- Shuts the two levers of a guitar capo and supplies all its clamping force.
- Room, measured from the pivot axis and from mid-width (y): round a sleeve of up to 9.3 mm, inside a 16.4 mm bore, between y = -5.7 and 7.2 (5.3 over the arm). The floor rises 1.5 mm toward the rear handle.
- One end bears on the rear handle, 30 mm below the pivot and 5.3 mm behind it, at y = 3.3.
- The other lies in a 3.1 mm groove under the opposite lever's arm, at y = -4.15. The arm slopes down at 51° when shut, with the groove's floor 2.7 mm under the pivot's line; the load belongs about 19.5 mm out.
- Opening turns the arm 30° toward the handle. Torque: at least 1,150 N mm at 17°, at most 2,480 N mm at 30°, and some left when shut.
- 30,000 full openings, sweaty hands, 200,000 pieces a year.

The room fixes most of this spring. Music wire of 2.6 mm, coiled 3.6 turns on a 13 mm mean diameter, is 12.2 mm long and leaves space to grow as it winds. It winds in its coiling direction, and at 30° its inside shrinks from 10.4 to 10.1 mm, still clear of the sleeve.

The rate is about 49 N mm a degree. The part is drawn as it sits in the shut capo, already wound up 13°, of which its play on the sleeve takes 3°. It must therefore be formed with its legs 13° further apart than drawn; formed as drawn, it would give only 14 x 49 = 690 N mm at 17°. With 10° of effective preload the torque is 27 x 49 = 1,320 N mm at 17° and 1,960 N mm at 30°. The wire then sees 1,960 / 1.726 = 1,140 MPa, or about 1,340 MPa at the inside of the coil, against a strength of 1,900 MPa. Life is still to be tested.

The long leg has a slight kink, which brings it in from the coil's end to y = 3.3. The short leg is toed in 3°, so only its tip presses, at the full lever. A wire former makes it in one run; it is then stress relieved, blackened and oiled.

The part in CadQuery (millimetres):

```python
"""Torsion spring, drawn as fitted in the shut capo: wound up 13° from its free shape, in which the legs stand 13° further apart."""

from math import cos, radians, sin, tan
import cadquery as cq

WIDTH = 14
HALF = WIDTH / 2
DRAFT = 1.5
CHEEK = 1.3
STRING_PARTING = -HALF + CHEEK
INSIDE_LEAN = 3
INSIDE = 6.2
LONG_SEAT = 0.5
ARM_SLOPE = 51
SHORT_SEAT = -2.7
WIRE_D, COIL_R, PITCH, WHOLE_TURNS, COIL_END, COIL_PLAY = 2.6, 6.5, 2.65, 3, 220, 0.25
LONG_LEG, KINK, KINK_AT, KINK_R = 30.5, 6, 16.5, 15
TIP_Y = 3.3  # the kink turns the long leg in from the handle's edge
SHORT_LEG, TOE, CRANK_R = 19.5, 3, 5  # toed in, so that only its tip presses


def slanted(angle):
    """Axes that fall to the left at this angle: (along from the pivot, above that line) gives (x, z)."""
    c, s = cos(radians(angle)), sin(radians(angle))
    return lambda along, above: (-along * c - above * s, -along * s + above * c)


def meet(angle_a, above_a, angle_b, above_b):
    """Where two slanted lines cross."""
    turn = radians(angle_b - angle_a)
    return slanted(angle_a)((above_b - above_a * cos(turn)) / sin(turn), above_a)


def across(y):
    """The sketch plane at y; it faces the near side."""
    return cq.Plane(origin=(0, y, 0), xDir=(1, 0, 0), normal=(0, -1, 0))


def rise(length, angle=DRAFT):
    return length * tan(radians(angle))


def bent(start, corner, end, radius):
    """The edges of a leg with one rounded bend."""
    before, after = (corner - start).normalized(), (end - corner).normalized()
    setback = radius * tan(before.getAngle(after) / 2)
    bend_start, bend_end = corner - before * setback, corner + after * setback
    return [
        cq.Edge.makeLine(start, bend_start),
        cq.Edge.makeTangentArc(bend_start, before, bend_end),
        cq.Edge.makeLine(bend_end, end),
    ]


arm = slanted(ARM_SLOPE)
inside = slanted(90 - INSIDE_LEAN)
COIL_ANGLE = 360 * WHOLE_TURNS + KINK + COIL_END
SHORT_Y = STRING_PARTING + COIL_PLAY + WIRE_D / 2
LONG_Y = SHORT_Y + PITCH * COIL_ANGLE / 360
EXIT_SLOPE, LEG_SLOPE = COIL_END - 90, ARM_SLOPE - TOE
LONG_TIP = inside(LONG_LEG, WIRE_D / 2 - INSIDE - LONG_SEAT - rise(TIP_Y - STRING_PARTING))
SHORT_TIP = arm(SHORT_LEG, SHORT_SEAT - WIRE_D / 2)
LEG_ABOVE = cq.Vector(*SHORT_TIP).dot(cq.Vector(*slanted(LEG_SLOPE)(0, 1)))
LONG_RUN = [across(TIP_Y).toWorldCoords(LONG_TIP),
            *(across(LONG_Y).toWorldCoords(slanted(90 - KINK)(along, -COIL_R)) for along in (KINK_AT, 0))]
SHORT_RUN = [across(SHORT_Y).toWorldCoords(point) for point in (
    slanted(EXIT_SLOPE)(0, COIL_R), meet(EXIT_SLOPE, COIL_R, LEG_SLOPE, LEG_ABOVE), SHORT_TIP)]

long_leg = bent(*LONG_RUN, KINK_R)
coil = cq.Wire.makeHelix(PITCH, LONG_Y - SHORT_Y, COIL_R).moved(
    cq.Location(across(LONG_Y)) * cq.Location((0, 0, 0), (0, 0, 1), -KINK)
)
short_leg = bent(*SHORT_RUN, CRANK_R)
path = cq.Wire.assembleEdges([*long_leg, *coil.Edges(), *short_leg])

spring = (
    cq.Workplane(cq.Plane(origin=LONG_RUN[0], normal=LONG_RUN[1] - LONG_RUN[0]))
    .circle(WIRE_D / 2)
    .sweep(path, transition="transformed")
)

result = spring
```
